- Sliding cross handle that turns the screw of a bench vise.
- It passes through a 12.5 mm hole in the screw's head, which is 26 mm across. It must slide freely from side to side and never come out.
- A push of 200 N on its end, with the handle slid fully to one side, must give at least 20 N m.
- The nearest part of the vise passes 12.5 mm from the handle's axis.
- Bare, sweaty or oily hands; no sharp ends.
- Made for 5,000 vises a year, one each.

A sliding bar gives a long lever on one side from a short piece. With knobs 9 mm long on a 26 mm head, the lever to the middle of the far knob is the overall length less 26.5 mm. At 140 mm that makes 113.5 mm, and 200 N gives 22.7 N m.

The bar is 12 mm thick, with half a millimetre of play in the hole. Where it leaves the head it sees 200 x 100.5 = 20 N m, or 118 MPa, which soft steel takes.

Soft steel is also what the ends need. Both knobs are larger than the hole, so one has to be formed after the bar is in place. I use C10C: the first knob is cold headed, the second upset through the fitted screw. They are 17 mm across, rounded with flat ends, kind to the palm and 4 mm clear of the vise. Zinc plating protects it.

The part in FreeCAD (millimetres):

```python
"""Handle."""

import math

import FreeCAD as App
import Part
from FreeCAD import Vector

HANDLE_D, HANDLE_L = 12, 140
KNOB_D, KNOB_L = 17, 9

knob_z = (HANDLE_L - KNOB_L) / 2  # centre of each knob
end_z = HANDLE_L / 2
neck_z = end_z - KNOB_L
flat_angle = math.degrees(math.asin(KNOB_L / KNOB_D))  # flats of the knobs

axis = Vector(0, 0, 1)
grip = Part.makeCylinder(HANDLE_D / 2, 2 * neck_z, Vector(0, 0, -neck_z), axis)
knobs = [
    Part.makeSphere(KNOB_D / 2, Vector(0, 0, z), axis, -flat_angle, flat_angle, 360)
    for z in (-knob_z, knob_z)
]

result = grip.multiFuse(knobs).removeSplitter()
Part.show(result)
```
